On a torch slide, an air cylinder must stand parallel to a guide rail, held by its nose; this part joins it to the upper end of the steel plate that carries the rail. The plate is 66 mm wide and 12.7 mm thick. Measured from its rail face, the cylinder's axis lies 53.3 mm in front. The cylinder has an M22 x 1.5 nose, 22 mm long, below a 33 mm shoulder; its thin nut is 7 mm high and 30 mm across flats. It pushes and pulls with up to 245 N. The slide works among spatter. Make 300 a year.

The cylinder's force acts 53.3 mm out from the plate, so the part is a short bracket in bending: 245 x 53.3 = 13 N m. A plate 9.53 mm thick and 66 mm wide at the root sees about 13 MPa and bends roughly 0.01 mm, so the rod stays in line.

The outline covers the plate's end and tapers to a nose of 22 mm radius around the cylinder, which leaves room for the nut's corners. S235 is laser-cut to this shape and welded on the plate.

Welding pulls the flange out of square. So the seat, 35 mm across and 0.8 mm deep, is cut afterwards, square to the rail's length, and with it the 22.2 mm bore, parallel to the rail. That leaves 8.7 mm under the shoulder; with the nut it makes 15.7 mm of the 22 mm nose.

The part in build123d (millimetres):

```python
"""Slide flange. x = 0 is the back of the rail's plate, whose rail face lies at x = -12.7; z = 0 is the plate's upper end."""

import math
from collections import namedtuple
from build123d import *

Z = (0, 0, 1)
NZ = (0, 0, -1)
PITCH = {3: 0.5, 4: 0.7, 5: 0.8, 6: 1, 8: 1.25}  # ISO metric coarse
LEAD_IN = 0.5
Bore = namedtuple("Bore", "at way d depth kind through sink", defaults=("drill", True, 0))


def fitted(at, way, d, depth, kind="bore", through=True):
    """A bored or reamed hole with a lead-in."""
    return Bore(at, way, d, depth, kind, through, d + 2 * LEAD_IN)


SLIDE_T = 12.7
SLIDE_HALF = 33
SLIDE_FLANGE_T = 9.53
SLIDE_NOSE = 22
CYLINDER_X = -66
CYLINDER_NOSE = 22
NOSE_SEAT = Bore((CYLINDER_X, 0, SLIDE_FLANGE_T), NZ, 35, 0.8, "flat", False)  # after welding, faced square to the rail's length and bored parallel to it
NOSE_GRIP = SLIDE_FLANGE_T - NOSE_SEAT.depth
NOSE_BORE = fitted((CYLINDER_X, 0, NOSE_GRIP), NZ, CYLINDER_NOSE + 0.2, NOSE_GRIP)  # ISO 6432 nose, M22 x 1.5
BASE = (Align.CENTER, Align.CENTER, Align.MIN)


def facing(at, way, x=None):
    """A place at this point whose z points this way."""
    return Plane(origin=at, z_dir=way, x_dir=x).location


def rod(at, way, d, length, mode=Mode.ADD):
    with Locations(facing(at, way)):
        Cylinder(d / 2, length, align=BASE, mode=mode)


def nose(centre, radius, base, half):
    """Corners of a lug along x: a round nose about centre, with tangents to a base of this half width."""
    reach = abs(base - centre)
    side = math.atan2(half, reach) + math.acos(radius / math.hypot(reach, half))
    way = math.copysign(1, base - centre)
    return [(base, -half), (centre + way * radius * math.cos(side), -radius * math.sin(side)), (centre - way * radius, 0),
            (centre + way * radius * math.cos(side), radius * math.sin(side)), (base, half)]


def lug(corners, plane, root=None):
    """The sketch of such a lug; root carries its base on to that x."""
    with BuildSketch(plane) as sketch:
        with BuildLine():
            ThreePointArc(*corners[1:4])
            Polyline(corners[3], corners[4], *([(root, corners[4][1]), (root, corners[0][1])] if root is not None else []), corners[0], corners[1])
        make_face()
    return sketch.sketch


def blind_depth(bore):
    """How far the drill's full diameter goes in a blind hole."""
    return bore.depth + (3 * PITCH[bore.d] if bore.kind == "tap" else 0.6 if bore.kind == "ream" else 0)


def drill_size(bore):
    if bore.kind == "tap":
        return round(bore.d - PITCH[bore.d] + 0.01, 1)
    if bore.kind == "bore" or bore.kind == "ream" and bore.d > 13:
        return round(bore.d) - 0.5
    return round(bore.d - 0.2, 1) if bore.kind == "ream" else bore.d


def drill(bores):
    for bore in bores:
        rod(bore.at, bore.way, bore.d, bore.depth, Mode.SUBTRACT)
        if not bore.through and bore.kind in ("tap", "ream"):
            rod(bore.at, bore.way, drill_size(bore), blind_depth(bore), Mode.SUBTRACT)
        if bore.sink:
            with Locations(facing(bore.at, bore.way)):
                Cone(bore.sink / 2, bore.d / 2, (bore.sink - bore.d) / 2, align=BASE, mode=Mode.SUBTRACT)


with BuildPart() as plate:
    extrude(lug(nose(CYLINDER_X, SLIDE_NOSE, -SLIDE_T, SLIDE_HALF), Plane.XY, 0), SLIDE_FLANGE_T, dir=Z)
    drill([NOSE_SEAT, NOSE_BORE])

result = plate.part
```
